- Closes the right side of a rail cart below its deck and frames a battery door. Heights count down from the deck's underside, lengths from mid-side.
- Fits between two end skirts whose inner faces are at ±641 mm.
- The door is 410 mm wide, from 35 to 357 mm down, weighs 4 kg and needs 2 mm of gap.
- Two hinge leaves, 80 mm long at ±156 mm, mount on the outer face between 4 and 29 mm down.
- A battery box with inner walls at ±207 mm opens through this side.
- Two switch brackets, 70 mm wide at ±598 mm, stand on the outer face from 149 to 249 mm down.
- Each switch lead enters 120 mm down at ±598 mm, through a grommet for a 14 mm hole in 4 mm sheet.
- Running gear swings through the space lower than 235 mm.
- Make 50 a year.

This is a flat cover with one large opening, so I laser-cut it from 4 mm S235. That is the sheet the grommets are made for, and it welds to the deck and end skirts. The length is 1,282 mm, the full distance between the end skirts.

A depth of 200 mm keeps the lower edge 35 mm above the running gear's space and still gives each switch bracket 51 mm of overlap to be welded on.

The door hangs lower than the skirt, so its opening runs out through the bottom edge. It is 414 mm wide, which gives 2 mm on each side and lines up with the inner walls of the battery box. Its top edge is 33 mm below the deck. That strip holds the hinge leaves, which end 29 mm down, and keeps the skirt in one piece above the door. The two 14 mm holes for the switch leads are cut in the same pass.

CAD program (OpenSCAD, mm):

```openscad
// Right skirt.
//
// The height constants count up from the rail top, which is 465 mm below the deck's underside.
// The solid's origin is at mid-side on the inner face, 100 mm below the deck's underside; y points up and z outward.

$fn = 96;

DECK_T = 5;
DECK_H = 470;
SKIRT_Y = 645;
SKIRT_H = 200;
SKIRT_T = 4;
UNDER_DECK = DECK_H - DECK_T;
SKIRT_MID = UNDER_DECK - SKIRT_H / 2;
INNER_Y = SKIRT_Y - SKIRT_T;
DOOR_W = 410;
DOOR_TOP = 430;
DOOR_GAP = 2;
SWITCH_Y = 598;
SWITCH_GROMMET_H = 345;
SKIRT_GROMMET = [6, 14, SKIRT_T];

module rounded_rectangle(w, h, r) {
    offset(r = r)
        square([w - 2 * r, h - 2 * r], center = true);
}

module side_skirt(holes, d) {
    linear_extrude(SKIRT_T)
        difference() {
            square([2 * INNER_Y, SKIRT_H], center = true);
            translate([0, DOOR_TOP + DOOR_GAP - SKIRT_MID - SKIRT_H / 2])
                rounded_rectangle(DOOR_W + 2 * DOOR_GAP, SKIRT_H, 2);
            for (p = holes)
                translate(p)
                    circle(d = d);
        }
}

// With an opening for the battery door and holes for the limit switch leads
module right_skirt() {
    side_skirt([for (s = [-1, 1]) [s * SWITCH_Y, SWITCH_GROMMET_H - SKIRT_MID]], SKIRT_GROMMET[1]);
}

right_skirt();
```
